- Job: front body section of a heated glue gun. It holds the nozzle tube and heats the glue.
- Datum: needle axis at the front face; y rearward, z up.
- Nozzle tube: M16x1 thread, 20 mm shoulder at y 2, sealing pilot of 14 mm ending at y 31.7.
- Next block: 65 mm square, at y 44; 8 mm glue bore; 4 mm pins at x, z (12, 27) and (-12, -27); four M6 clamping screws at ±24, ±24, their heads seated at y 6.
- Dosing unit below, at z -32.5: two M8 screws at x ±15, y 24, tightened from above.
- Terminal box on the side at x -32.5. Under it enter a 6.5 x 50 mm heater at y 37, z -7, and a 3 mm sensor, 20 mm deep, at y 37, z -0.5. Also under it, at y, z: the M4 stud of a thermal cut-out at (25, -4), an M3 screw of the heater's retainer at (37, 6.5) and an M3 screw of the box at (22, 7).
- Accessories on the other side, at x 29: three M4 screws at y 7.5, z 12, -0.5 and -13, and a stop lug.
- Loads: glue at 315 bar; 200 N sideways, 173 mm ahead of the front face.
- 400 a year.

Glue at 315 bar and a nozzle that gets knocked ask for a solid block, so I mill it from 303 stainless bar and passivate it. It takes the neighbour's 65 mm section and is 44 mm long: the tube's seat uses 32 mm, and the heater crosses behind it.

The heater decides one set-up. Bored level at z -7, a 6.5 mm hole would break into the 8 mm glue bore, since 3.25 + 4 is more than 7. I slant it 15° downward, which leaves about 8 mm of steel, and bore it with the block tilted in soft jaws.

The tube's seat steps down from the front: a 20.2 mm socket, the thread, then the smooth 14 mm pilot bore, so the O-ring seals behind the thread and keeps it dry. Corner pockets 6 mm deep sink the M6 heads flush. The rear face is ground, because a face O-ring closes on it. The pin holes are 4.03 mm, free on pins held tight next door.

CAD program (build123d, mm):

```python
"""Front block."""

import math
from build123d import *

M3 = (3, 0.5)
M4 = (4, 0.7)
ROOT_THREAD = (16, 1)
END_PLAY = 0.3  # behind what is trapped in a bore, so that the joint faces close first
LEAD_IN = 0.5
BODY = 65
SIDE_BAND, SIDE_BEVEL, CORNER_R, EDGE = 32, 10, 2.5, 0.4
FRONT_L = 44
STACK_PITCH, STACK_HOLE = 48, 6.4
STACK = [(i * STACK_PITCH / 2, k * STACK_PITCH / 2) for i in (1, -1) for k in (1, -1)]
DOWEL_FREE = 4.03
JOINT_DOWELS = [(12, 27), (-12, -27)]
MOUNT_XS, MOUNT_YS = (15, -15), (24, 62)
MOUNT_HOLE, MOUNT_BORE, MOUNT_DEPTH = 9, 14, 5  # for the dosing unit's ISO 4762 M8 screws; this block takes two, at the first of MOUNT_YS
NOSE_W, NOSE_L, NOSE_CORNER, NOSE_ROOT_R = 58, 15, 5, 2
POCKET_FROM, POCKET_DEPTH, POCKET_R = 18.5, 6, 2
SLOT_W, SLOT_L, SLOT_DEPTH = 8, 31, 17.5
ACCESSORY_ZS, ACCESSORY_SINK = (12, -0.5, -13), 5.4
LUG_Y, LUG_Z, LUG_W, LUG_H = 10.5, -14.5, 7, 3
LUG_RELIEF = 3  # the root radius stops short of the lug
WET_D = 8
SOCKET_D, SOCKET_DEPTH = 20.2, 2
ROOT_TAPPED, ROOT_DRILLED, PILOT_D, PILOT_DEPTH = 22, 24, 14, 32
BOX_SCREWS = [(22, 7), (98, -7)]
HEATER, HEATER_D, HEATER_L, HEATER_SLANT = (37, -7), 6.5, 50, 15  # it slants down, and passes the wet bore behind 8 mm of steel
SENSOR, SENSOR_D, SENSOR_IN = (37, -0.5), 3, 20
RETAINER_SCREWS = [(37, 6.5), (72, 6.5)]
CUTOUT = (25, -4)
HEATER_WAY = (-math.cos(math.radians(HEATER_SLANT)), 0, math.sin(math.radians(HEATER_SLANT)))
HEATER_SUNK = HEATER_D / 2 * math.tan(math.radians(HEATER_SLANT))  # its rim is flush at one side
FREE_DOWEL_HOLE = [(DOWEL_FREE, 5.5), (3.8, 6.5)]
HEATER_HOLE = [(HEATER_D, 2 * HEATER_SUNK + HEATER_L + END_PLAY), (6.3, 2 * HEATER_SUNK + HEATER_L + 1.5)]
SENSOR_HOLE = [(SENSOR_D + 0.1, SENSOR_IN + 0.5)]
M3_DEPTH = 8
M4_DEPTH = 7.5
IN_FACE = (Align.CENTER, Align.CENTER, Align.MAX)
FRONT = (0, -1, 0)
REAR = (0, 1, 0)
UP = (0, 0, 1)
NEAR = (1, 0, 0)
FAR = (-1, 0, 0)


def facing(way, at, turn=0):
    """A place whose z points along way."""
    return Location(Plane(at, x_dir=(0, 1, 0) if way[0] else (1, 0, 0), z_dir=way)) * Rot(0, 0, turn)


def tap_drill(thread):
    return round(thread[0] - thread[1], 1)


def tapped(thread, depth):
    """The steps of a blind tapped hole, drilled three pitches deeper."""
    return [(thread[0], depth), (tap_drill(thread), round(depth + 3 * thread[1], 1))]


def holes(way, points, steps, mouth=0):
    """Stepped holes in the face that looks along way; mouth is their chamfer."""
    with Locations(*[facing(way, at) for at in points]):
        for d, depth in steps:
            Cylinder(d / 2, depth, align=IN_FACE, mode=Mode.SUBTRACT)
        if mouth:
            Cone(steps[0][0] / 2, steps[0][0] / 2 + mouth, mouth, align=IN_FACE, mode=Mode.SUBTRACT)


def section_corners():
    """The body's outline: (x, z, corner radius), anticlockwise."""
    half, band = BODY / 2, SIDE_BAND / 2
    top = half - (half - band) * math.tan(math.radians(SIDE_BEVEL))
    near = [(top, -half, CORNER_R), (half, -band, 0), (half, band, 0), (top, half, CORNER_R)]
    return near + [(-x, -z, r) for x, z, r in near]


def block(length):
    """A length of the body's section from y = 0, its end edges broken."""
    with BuildPart() as part:
        with BuildSketch(Plane.XZ) as sketch:
            Polygon(*[corner[:2] for corner in section_corners()], align=None)
            fillet([v for v in sketch.vertices() if abs(v.Y) > SIDE_BAND / 2 + 1], CORNER_R)
        extrude(amount=-length)
        ends = part.faces().sort_by(Axis.Y)
        chamfer(ends[0].edges() + ends[-1].edges(), EDGE)
    return part.part


def on_end(points, y):
    return [(x, y, z) for x, z in points]


def on_far_side(points, origin_y):
    return [(-BODY / 2, y - origin_y, z) for y, z in points]


def mount_points(y):
    return [(x, y, BODY / 2) for x in MOUNT_XS]


def nose_sides():
    """The six cut sides of the front block's nose: (angle of the normal from x, distance from the needle)."""
    corner = (NOSE_W / 2 + BODY / 2 - NOSE_CORNER) / math.sqrt(2)
    return [(0, NOSE_W / 2), (180, NOSE_W / 2)] + [(angle, corner) for angle in (45, 135, 225, 315)]


ACCESSORY_HOLES = [(NOSE_W / 2, NOSE_L / 2, z) for z in ACCESSORY_ZS]
HEATER_MOUTH = Vector(-BODY / 2, *HEATER) + Vector(HEATER_WAY) * HEATER_SUNK

with BuildPart() as part:
    add(block(FRONT_L))
    # The narrower nose, with a radius at its root
    for angle, distance in nose_sides():
        with BuildSketch(Plane.XY.rotated((0, -angle, 0))) as side:
            with Locations((distance, NOSE_L)):
                RectangleRounded(NOSE_L, 2 * NOSE_L, NOSE_ROOT_R, align=(Align.MIN, Align.MAX))
        extrude(amount=BODY, both=True, mode=Mode.SUBTRACT)
    # Stop lug beside the accessory holes
    with Locations((NOSE_W / 2, NOSE_L, LUG_Z)):
        Box(2 * LUG_H, NOSE_L - LUG_Y, LUG_W + 2 * LUG_RELIEF, align=(Align.MIN, Align.MAX, Align.CENTER), mode=Mode.SUBTRACT)
        Box(LUG_H, NOSE_L - LUG_Y, LUG_W, align=(Align.MIN, Align.MAX, Align.CENTER))
    holes(NEAR, ACCESSORY_HOLES, tapped(M4, M4_DEPTH), (ACCESSORY_SINK - M4[0]) / 2)
    # Pockets and holes for the stack screws
    with BuildSketch(Plane.XZ):
        with GridLocations(2 * POCKET_FROM + BODY / 2, 2 * POCKET_FROM + BODY / 2, 2, 2):
            RectangleRounded(BODY / 2, BODY / 2, POCKET_R)
    extrude(amount=-POCKET_DEPTH, mode=Mode.SUBTRACT)
    holes(FRONT, on_end(STACK, 0), [(STACK_HOLE, FRONT_L)])
    # Top slot and mounting holes
    with BuildSketch(Plane.XY.offset(BODY / 2)):
        SlotOverall(2 * SLOT_L, SLOT_W, rotation=90)
    extrude(amount=-SLOT_DEPTH, mode=Mode.SUBTRACT)
    holes(UP, mount_points(MOUNT_YS[0]), [(MOUNT_BORE, MOUNT_DEPTH), (MOUNT_HOLE, BODY)], EDGE)
    # Socket of the nozzle tube and wet bore
    holes(FRONT, [(0, 0, 0)], [(SOCKET_D, SOCKET_DEPTH), (tap_drill(ROOT_THREAD), ROOT_DRILLED), (WET_D, FRONT_L)], LEAD_IN)
    holes(FRONT, [(0, SOCKET_DEPTH, 0)], [(ROOT_THREAD[0], ROOT_TAPPED - SOCKET_DEPTH)], 0.1)
    holes(FRONT, [(0, ROOT_DRILLED, 0)], [(PILOT_D, PILOT_DEPTH - ROOT_DRILLED)], EDGE)
    holes(REAR, on_end(JOINT_DOWELS, FRONT_L), FREE_DOWEL_HOLE, EDGE)
    # Heater, sensor and fixings under the terminal box
    holes(HEATER_WAY, [HEATER_MOUTH], HEATER_HOLE)
    holes(FAR, on_far_side([SENSOR], 0), SENSOR_HOLE, EDGE)
    holes(FAR, on_far_side([RETAINER_SCREWS[0], BOX_SCREWS[0]], 0), tapped(M3, M3_DEPTH))
    holes(FAR, on_far_side([CUTOUT], 0), tapped(M4, M4_DEPTH))

result = part.part
```
